At each end of a small guide carriage a rubber lip wipes the rail. The rubber needs a stiff backing that is clamped to the carriage's plastic end cap. Design that backing; 4,000 are needed a year.

Datum: the guide's centreplane, and the ball line for heights.
- Rail: 20 mm wide, top at +3 mm. The lip needs about 2 mm all round it.
- End cap: its face is 39.5 mm wide and its top is at +11.3 mm. The backing must not stand out at the sides or top, nor hang below the carriage's underside at −3.5 mm.
- Two M2 screws at ±15 mm, +4 mm, with heads 3.5 mm across that must clamp on something that doesn't creep.
- An M3 grease nipple at the centre, +8 mm, on one end of the carriage. The same part serves both ends.
- The rubber is moulded onto it and must bond.
- Surroundings: grease, dust, some damp.

This is a flat part with holes, so I laser-cut it from 0.5 mm DC01 sheet. Black phosphating, left unoiled and coated with a bonding agent before moulding, gives the rubber a surface to bond to. Its cut edges have little protection against damp beyond that and the grease, which I accept for a part that carries so little.

The outline is 39.2 mm wide and ends at +11.2 mm, just inside the cap's face. The opening is 24 mm wide and reaches +5 mm, which leaves 2 mm round the rail for the lip. It is open at the bottom, so the plate straddles the rail.

The screw holes are 2.2 mm, and the M2 heads bear on steel rather than on rubber. The middle hole is 3.2 mm, for the M3 nipple. It leaves 1.4 mm of metal below it and 1.6 mm above. At the end without a nipple, the rubber can fill it.

CAD program (build123d, mm):

```python
"""Scraper plate."""

from build123d import *

SKIRT_Z = -3.5
CAP_SCREW_Y = 15
CAP_SCREW_Z = 4
PLATE_T = 0.5
CAP_R = 0.5
CAP_HOLE_D = 2.2
GREASE_Z = 8
SCRAPER_W, SCRAPER_TOP = 39.2, 11.2
PLATE_GAP_W, PLATE_GAP_Z = 24, 5
NIPPLE_HOLE_D = 3.2


def saddle(width, top, radius, bottom=SKIRT_Z):
    """A rectangle across the rail from bottom to top, its upper corners rounded."""
    with BuildSketch() as outline:
        with Locations((0, bottom)):
            Rectangle(width, top - bottom, align=(Align.CENTER, Align.MIN))
        fillet(outline.vertices().group_by(Axis.Y)[-1], radius)
    return outline.sketch


with BuildPart() as plate:
    with BuildSketch(Plane.YZ):
        add(saddle(SCRAPER_W, SCRAPER_TOP, CAP_R))
        add(saddle(PLATE_GAP_W, PLATE_GAP_Z, CAP_R), mode=Mode.SUBTRACT)
        with Locations((CAP_SCREW_Y, CAP_SCREW_Z), (-CAP_SCREW_Y, CAP_SCREW_Z)):
            Circle(CAP_HOLE_D / 2, mode=Mode.SUBTRACT)
        with Locations((0, GREASE_Z)):
            Circle(NIPPLE_HOLE_D / 2, mode=Mode.SUBTRACT)
    extrude(amount=PLATE_T)

result = plate.part
```
